The rotor core of a servo motor is 35 mm long and built from 70 sheets, 1.4 million a year in all. It carries the magnets and returns their flux.

All sizes are from the axis. The shaft is 28 mm, with a key 8 wide whose top stands 17 mm up at 90°. Eight magnets, each 37.5° wide with an inside diameter of 66.1, are bonded round the core with their middles at 22.5° and every 45° on. They need placing evenly without a fixture.

Between neighbouring poles the core carries 0.31 mWb. Peak torque is 12 N m, reversing, at up to 2500 r/min, and low inertia is welcome. The end ring has four 3.5 mm holes on a 54 circle at 0°, 90°, 180° and 270°, free for anything that stands out of the first sheet. The core must arrive at the shaft in one piece.

Sheets in this number come from a progressive die, in 0.5 mm M400-50A. Bore and outside are cut at one station, so the magnets run true to the shaft.

The rim is 66 mm, which leaves 0.05 mm for glue under each magnet. Eight lugs, 1.2 mm high, stand between the magnets with 0.2° to spare on each side. They space the magnets and back up the bond.

The bore is 28.04 for a sliding fit. The keyway is 8.04 wide and reaches 17.3, so the key bears on its sides and not its top.

Eight 5 mm holes on a 45 circle take 42 g off the core. They lie under the magnets' middles, where the least flux runs along the core, and leave 8 mm of iron outside them. Even the full 0.31 mWb / (8 x 35 mm) would be 1.1 T.

Four half-sheared pegs, 0.3 mm high, lock the sheets together. They sit on the 54 circle, so those of the first sheet drop into the end ring's holes.

CAD program (OpenSCAD, mm):

```openscad
// Rotor lamination.

$fn = 96;

SHEET_T = 0.5;
LOCK_D = 1.6;
LOCK_H = 0.3;
LOCK_FIT = 0.02;
POLES = 8;
CORE_D = 66;
MAGNET_ARC = 37.5;
LUG_H = 1.2;
LUG_PLAY = 0.2;
CORE_SEAT_D = 28;
CORE_PLAY = 0.04;
CORE_KEY = [8, 7, 32];
CORE_KEYWAY = 17.3;
ROTOR_LOCK_PCD = 54;
LIGHT_HOLE_D = 5;
LIGHT_HOLE_PCD = 45;  // they bring the rotor near 0.00085 kg m2
CORNER_R = 0.3;
eps = 0.01;

module around(d, count, start = 0) {
    for (k = [0 : count - 1])
        rotate(start + k * 360 / count) translate([d / 2, 0]) children();
}

module rounded(radius) {
    offset(r = radius) offset(delta = -radius) children();
}

// The lug between two magnets, on the X axis; its sides run to the centre.
module rotor_lug() {
    half = 180 / POLES - MAGNET_ARC / 2 - LUG_PLAY;
    tip = CORE_D / 2 + LUG_H;
    rounded(CORNER_R)
        polygon([
            [0, 0],
            [tip * cos(half), -tip * sin(half)],
            [tip * cos(half), tip * sin(half)]
        ]);
}

module rotor_keyway() {
    width = CORE_KEY[0] + 0.04;
    rounded(CORNER_R)
        translate([-width / 2, CORE_SEAT_D / 4])
            square([width, CORE_KEYWAY - CORE_SEAT_D / 4]);
}

module sheet() {
    difference() {
        union() {
            circle(d = CORE_D, $fn = 360);
            around(0, POLES) rotor_lug();
        }
        circle(d = CORE_SEAT_D + CORE_PLAY, $fn = 192);
        rotor_keyway();
        around(LIGHT_HOLE_PCD, POLES, 180 / POLES) circle(d = LIGHT_HOLE_D);
    }
}

difference() {
    union() {
        linear_extrude(SHEET_T) sheet();
        around(ROTOR_LOCK_PCD, 4)
            cylinder(d = LOCK_D + LOCK_FIT, h = SHEET_T + LOCK_H);
    }
    around(ROTOR_LOCK_PCD, 4)
        translate([0, 0, -eps]) cylinder(d = LOCK_D, h = LOCK_H + eps);
}
```
